The stud of a hand knob locks a sliding collar to a 22 mm post by pressing on it, and on one post also enters a groove 14 mm wide with a floor 19 mm across. Measured from the post's axis, the collar's M6 x 1 thread runs from 12.5 to 22 mm, and the stud's tip works anywhere from 9.5 to 12 mm; a plastic knob 19 mm deep is moulded on the outer end and should stay at least 5 mm clear of the collar. It is tightened with up to 2 N m, must hold a rubber pellet, 2.6 mm across and 2.8 mm long, that rubs in the collar's thread to stop the knob working loose under vibration, and is needed 2,000 times a year.

At 2 N m an M6 thread presses with about 2 / (0.2 x 0.006) = 1,670 N. The tip is a plain dog, 4 mm across and 3 mm long, so the stress there is 1,670 / 12.6 = 133 MPa, which cold-drawn free-cutting steel carries. The dog is thinner than the thread's root, so a tip bruised by use can still be screwed out, and it fits the groove easily.

The stud stands 20 mm out of the knob. With the tip at 9.5 mm, the knob is still 7.5 mm clear of the collar. Another 16 mm sits in the plastic and leaves 3 mm of cover. 2 N m puts 2,000 / 3 = 667 N round its surface; were this length plain and round, only the plastic's shrinkage would hold it, and the knob could slip on the stud. So it has a straight knurl, 12 mm long and starting 2 mm inside the knob, of 24 grooves 0.3 mm deep and about 0.8 mm apart. The plastic fills them and takes about 667 / (24 x 12 x 0.3) = 7.7 MPa from their flanks, which is little for a moulded knob. The plain length at either end of the grooves keeps the knob from pulling off.

The pellet sits in a 2.5 mm cross hole, 0.1 mm tighter than itself. The hole stops 0.5 mm short of the axis, so the pellet stands 0.3 mm proud. It lies 7 mm from the tip, which keeps it between 16.5 and 19 mm, inside the collar's thread at every working position.

The stud is turned from bar, knurled and zinc plated.

CAD program (CadQuery, mm):

```python
"""Knob stud. Z = 0 is the knob's face toward the collar; the tip points to -Z, toward the post's axis."""

import cadquery as cq

STUD_D, STUD_OUT = 6, 20
STUD_IN = 16
KNURL_START, KNURL_L = 2, 12  # inside the knob
KNURL_GROOVES, KNURL_DEPTH = 24, 0.3
DOG_D = 4
DOG_L = 3
PELLET_HOLE = 2.5
PELLET_SEAT = 0.5
PELLET_Z = 7 - STUD_OUT
PELLET_AT = (PELLET_SEAT, 0, PELLET_Z)

stud = (
    cq.Workplane("XY", origin=(0, 0, DOG_L - STUD_OUT))
    .circle(STUD_D / 2)
    .extrude(STUD_OUT - DOG_L + STUD_IN)
    .faces("<Z")
    .edges()
    .chamfer(0.7)
    .faces("<Z")
    .workplane()
    .circle(DOG_D / 2)
    .extrude(DOG_L)
)

pellet_hole = cq.Workplane("YZ", origin=PELLET_AT).circle(PELLET_HOLE / 2).extrude(STUD_D)

# Straight V grooves, closed at both ends, which the knob's plastic fills
knurl = (
    cq.Workplane("XY", origin=(0, 0, KNURL_START))
    .polarArray(STUD_D / 2, 0, 360, KNURL_GROOVES)
    .polygon(4, 2 * KNURL_DEPTH)
    .extrude(KNURL_L)
)

result = stud.cut(pellet_hole).cut(knurl)
```
